- Fixed half of a normally closed auxiliary contact, 6 A, and screw terminal for two wires up to 2.5 mm².
- Datum: M3 screw's axis and cell floor. Wires come from the front.
- Floor: 7.6 mm wide, from 3.2 mm in front to 3.4 mm behind, with a 4.4 mm hole under the screw. A front slot, 4.94 mm wide, lies 4.2 to 5.2 mm in front, 3.6 mm deep; its top 1 mm starts at 3.2 mm. A rear seat, 6.14 mm wide, ends 5.2 mm behind.
- A silver tip, 3 mm across, faces left. Its back lies 4.05 mm left, 21.8 mm behind and 6 mm up.
- Centred 0.95 mm left: a 2.5 mm wall opening and, 17.8 mm behind, a 2.2 mm guide slot at floor level.
- A moving finger passes 24.3 mm behind. The stop button's wedge comes down 18.2 to 19.6 mm behind, from 3.65 mm left outward, to 5.2 mm above the floor.
- Screw torque 1.2 N m; contact force 0.21 N; cabinet air.
- 200,000 a year.

Terminal and contact are one piece of 1 mm brass, so the current crosses no joint between screw and silver tip. It is stamped, with the collar drawn and tapped in the die, then nickel-plated.

The tip sits 21.8 mm from the screw, where 1° of twist would shift it by 0.38 mm. The plate is therefore held at three places: a barbed 5 mm leg in the front slot, a 6.2 mm wide rear edge pressed into its seat, and the tail in the guide slot.

The tail is 2.2 mm wide to fit that slot. Over 15 mm it has 0.062 × 0.015/2.2 = 0.4 mΩ, or 0.015 W at 6 A, so it needs no more section. At its end the sheet turns up into a 4 mm wide upright, 8 mm high, which backs the whole 3 mm tip, clears the stop button's wedge by 0.2 mm and ends 0.5 mm short of the moving finger.

The drawn collar gives the screw 2.1 mm of thread, four turns, where the bare sheet would give two.

The model, in FreeCAD:

```python
"""NC fixed contact."""

import FreeCAD as App
import Part
from FreeCAD import Vector

TOOTH = 0.15  # barbs on what is pressed into plastic
SIDES = (-1, 1)
AUX_PITCH = 8.7
AUX_X = [k * AUX_PITCH for k in range(-2, 3)]
AUX_Y = 24.5
AUX_Z = 46
TERMINAL_T = 1
TERMINAL_W = 6.2
TERMINAL_Y = (-5.2, 5.2)
ANVIL_SIZE = (7.5, 6)
LEG_W = 5
LEG_H = 3.5
SCREW_D = 3
COLLAR_H = 1.1
LEAF_T = 0.15
LEAF_W = 4
LEAF_X = 3.3
LEAF_Z = 52
TIP_H = 0.6
TIP_Y = 46.3
TAIL_W = 2.2
NC_LEAF_X = AUX_X[0] + LEAF_X + LEAF_T
NC_FIXED_X = NC_LEAF_X + 2 * TIP_H


def about(middle, size):
    return middle - size / 2, middle + size / 2


def pad(x, y, z):
    """A block over the spans x, y and z."""
    return Part.makeBox(
        max(x) - min(x), max(y) - min(y), max(z) - min(z), Vector(min(x), min(y), min(z))
    )


def prism(span, corners):
    """An outline in x and z, extruded over a span of y."""
    points = [Vector(x, span[0], z) for x, z in corners]
    outline = Part.Face(Part.makePolygon(points + points[:1]))
    return outline.extrude(Vector(0, span[1] - span[0], 0))


def bend(centre, start, end, width, t, radius):
    """A quarter bend in sheet about centre, from the direction start to the direction end."""
    axis = start.cross(end)
    inner = centre + start * radius
    outer = centre + start * (radius + t)
    half = axis * (width / 2)
    section = Part.Face(
        Part.makePolygon([inner - half, inner + half, outer + half, outer - half, inner - half])
    )
    return section.revolve(centre, axis, 90)


def teeth(span, edges, at):
    """A barb on each of two opposite edges."""
    return [
        prism(span, [(edge, at - 0.7), (edge + side * TOOTH, at + 0.3), (edge, at + 0.5)])
        for edge, side in zip(edges, SIDES)
    ]


def tapped_plate(back):
    """The anvil fills the cell's width, so that every wire lies on metal."""
    t, front = TERMINAL_T, TERMINAL_Y[0]
    anvil = pad(about(0, ANVIL_SIZE[0]), about(0, ANVIL_SIZE[1]), (0, t))
    edge = [(LEG_W / 2, -t), (LEG_W / 2, 0.4 - LEG_H), (LEG_W / 2 - 0.3, -LEG_H)]
    plate = anvil.multiFuse([
        pad(about(0, TERMINAL_W), (0, back), (0, t)),
        pad(about(0, LEG_W), (front + 2 * t, 0), (0, t)),
        bend(Vector(0, front + 2 * t, -t), Vector(0, 0, 1), Vector(0, -1, 0), LEG_W, t, t),
        prism((front, front + t), edge + [(-x, z) for x, z in reversed(edge)]),
        *teeth((front, front + t), about(0, LEG_W), 1.2 - LEG_H),
        Part.makeCylinder((SCREW_D + t) / 2, COLLAR_H, Vector(0, 0, -COLLAR_H)),
    ])
    return plate.cut(Part.makeCylinder(SCREW_D / 2, COLLAR_H + t, Vector(0, 0, -COLLAR_H)))


face = NC_FIXED_X - AUX_X[1]
way = -1

t, y, heel = TERMINAL_T, TIP_Y - AUX_Y, face - 2 * way * TERMINAL_T
top = LEAF_Z + LEAF_W / 2 - AUX_Z
contact = tapped_plate(TERMINAL_Y[1]).multiFuse([
    pad((heel, heel - way * TAIL_W), (TERMINAL_Y[1], y + LEAF_W / 2), (0, t)),
    bend(Vector(heel, y, 2 * t), Vector(0, 0, -1), Vector(way, 0, 0), LEAF_W, t, t),
    pad((face - way * t, face), about(y, LEAF_W), (2 * t, top)),
]).removeSplitter()
corners = [
    e for e in contact.Edges if e.CenterOfMass.z > top - 0.01 and e.BoundBox.YLength < 0.01
]
contact = contact.makeFillet(t / 2, corners)

result = contact
Part.show(result)
```
